A toothed belt must not wander off its pulley. Design the guide disc that goes on each side of the pulley, 800 a year.

Datum is the end face of the toothed ring, with the pulley's axis. The ring's outside radius is 19.3 mm; the belt's back runs at a radius of 20.8 mm. The disc slips over a journal of 20 mm and is trapped between the pulley's end face and a bearing, whose near face lies 1.25 mm from the datum. Only the bearing's inner ring, 25.5 mm across, turns with the pulley; its seal and outer ring stand still.

The housing leaves a room of 21.7 mm radius, and its side wall is 1.55 mm from the datum. Everything turns at up to 3,000 rpm, outdoors, and the belt's edge rubs lightly on the disc.

The disc guides the belt's edge and also sets the distance to the bearing, so both faces matter. It is turned from 316 bar in one chucking, which keeps the faces parallel without a press tool. Tumbling takes off burrs that would cut the belt.

The rim is 42 mm across: 0.2 mm higher than the belt's back, and 0.7 mm clear of the housing. From the ring's outside radius outward, its inner face falls back by 0.3 mm, so a belt that comes in slightly off-centre is led down and not caught.

The disc is 0.8 mm thick. A boss 25 mm across brings it to 1.25 mm at the bearing. That is just smaller than the inner ring, so the boss touches nothing that stands still, and the thin rim keeps 0.75 mm from the side wall. The bore of 20.1 mm slides over the journal; the disc needs no fastening of its own.

CAD program (OpenSCAD, mm):

```openscad
// Pulley flange. Its face toward the belt lies at z = 0; the boss touches only the bearing's inner ring.

$fn = 96;

PULLEY_R = 19.3;
MAIN_Y = 14;
PULLEY_W = 25.5;
FLANGE_D = 42;
FLANGE_T = 0.8;
FLANGE_BEVEL = 0.3;
FLANGE_BOSS_D = 25;
FLANGE_BORE = 20.1;
FLANGE_H = MAIN_Y - PULLEY_W / 2;

bore = FLANGE_BORE / 2;
boss = FLANGE_BOSS_D / 2;
rim = FLANGE_D / 2;

// The half section (radius, z) of a round piece.
rotate_extrude()
    polygon([
        [bore, 0],
        [PULLEY_R, 0],
        [rim, FLANGE_BEVEL],
        [rim, FLANGE_T],
        [boss, FLANGE_T],
        [boss, FLANGE_H],
        [bore, FLANGE_H]
    ]);
```
